One piece on a milling machine's saddle is to do two jobs: stop the table at the end of its travel, and carry the limit switch that should cut the feed just before.

Datum: a point on the saddle's vertical front face, 15 mm below its top edge; x right, y up. The saddle has M5 holes at x ±8, y 0. The table slides above y 15 with its front flush with the saddle's. A stop block on the table, 12 mm thick with its lower edge at y 15.5, arrives from the right and must be met at x 16. The switch's back stands 12 mm off the saddle's face; its M4 screws are at x −19 and 29, y −24.

Feed force is 2,000 N. If the switch fails, the drive's safety pin lets go at 7,000 N. Chips and coolant everywhere. 200 a year.

The switch's position sets the thickness at 12 mm, which also matches the table's stop. I mill the plate from C45 bar in two holdings and blacken it.

A 32 mm wide upright carries the stop face and rises to y 21, so it overlaps the table's block by 5.5 mm. Above y 14 its back is cut away by 1 mm, because the table's flush front would otherwise rub there. Below, a foot 64 x 24 mm has two tapped M4 holes for the switch. The inside corners between foot and upright have 5 mm radii.

Two M6 x 20 screws of class 12.9 hold the plate, in 6.6 mm holes. Their heads are sunk in 11 mm counterbores 6.5 mm deep, because the switch lies over them. These screws are the weak point. The push acts about 18 mm above them and they are only 16 mm apart: 2,000 N puts about 2.5 kN on each, which is fine. At 7,000 N it is about 8.6 kN, and M5 screws of class 8.8 shear at about 6.8 kN: if the switch failed, the stop would break off before the safety pin lets go. M6 of class 12.9 hold about 14 kN each, so the pin goes first. I ask the saddle's designer for M6 threads, 16 mm deep, at the same places instead of the M5.

CAD program (build123d, mm):

```python
"""Switch plate."""

from functools import cache
from math import hypot
from build123d import *

X, Y, Z = Vector(1, 0, 0), Vector(0, 1, 0), Vector(0, 0, 1)
ADD = Mode.ADD
CUT = Mode.SUBTRACT
CLEAR = {3: 3.4, 4: 4.5, 5: 5.5, 6: 6.6, 8: 9, 10: 11, 12: 13.5, 16: 17.5}
STOP_XS = (143, 175)
SWITCH_X = 164


def at(point=(0, 0, 0), way=Z, turn=0):
    """A place whose z points along way, turned about it."""
    way = Vector(way).normalized()
    side = Y if abs(way.X) > 0.99 else X
    return Plane(Vector(point), x_dir=side - way * side.dot(way), z_dir=way).location * Rot(0, 0, turn)


def grid(place, us, vs):
    return [place * Pos(u, v, 0) for v in vs for u in us]


def lifted(places, height):
    return [place * Pos(0, 0, height) for place in places]


def outline(points, r=0):
    with BuildSketch() as sketch:
        Polygon(*points, align=None)
        if r:
            fillet(sketch.vertices(), r)
    return sketch.sketch


def oblong(us, vs):
    return [(us[0], vs[0]), (us[1], vs[0]), (us[1], vs[1]), (us[0], vs[1])]


def prism(place, points, length, r=0, mode=ADD):
    """An outline, extruded along the place's z."""
    extrude(place * outline(points, r), length, dir=Plane(place).z_dir, mode=mode)


def block(xs, ys, zs, r=0, along="z", mode=ADD):
    """A block between limits (one number: that far each way); the edges along one axis are rounded."""
    xs, ys, zs = (sorted(s) if isinstance(s, tuple) else (-s, s) for s in (xs, ys, zs))
    place, us, vs, ws = {"x": (at(X * xs[0], X), ys, zs, xs), "y": (at(Y * ys[1], -Y), xs, zs, ys), "z": (at(Z * zs[0]), xs, ys, zs)}[along]
    prism(place, oblong(us, vs), ws[1] - ws[0], r, mode)


def holes(places, *steps, mode=CUT):
    """At each place, diameters to their depths along -z; a negative depth is a counterbore above it."""
    for d, depth in steps:
        with Locations(*lifted(places, -depth / 2)):
            Cylinder(d / 2, abs(depth), mode=mode)


STOP_SCREWS = grid(Pos(0, 0, 5.5), (-8, 8), (0,))  # M6, class 12.9: they outlast the drive's safety pin
SWITCH_SCREWS = grid(Pos(SWITCH_X - sum(STOP_XS) / 2, -24, 39), (-24, 24), (0,))


def stop_block(ys):
    block(16, ys, (0, 12), 2)
    holes(STOP_SCREWS, (CLEAR[6], 5.5), (11, -6.5))


@cache
def make_switch_plate():
    with BuildPart() as plate:  # the right-hand stop, which also carries the limit switch
        block((-27, 37), (-34, -10), (0, 12), 2)
        stop_block((-14, 21))
        fillet([e for e in plate.edges().filter_by(Axis.Z) if hypot(abs(e.center().X) - 16, e.center().Y + 10) < 0.1], 5)
        block(16, (14, 21), (0, 1), mode=CUT)
        holes(SWITCH_SCREWS, (4, 39))
    return plate.part


result = make_switch_plate()
```
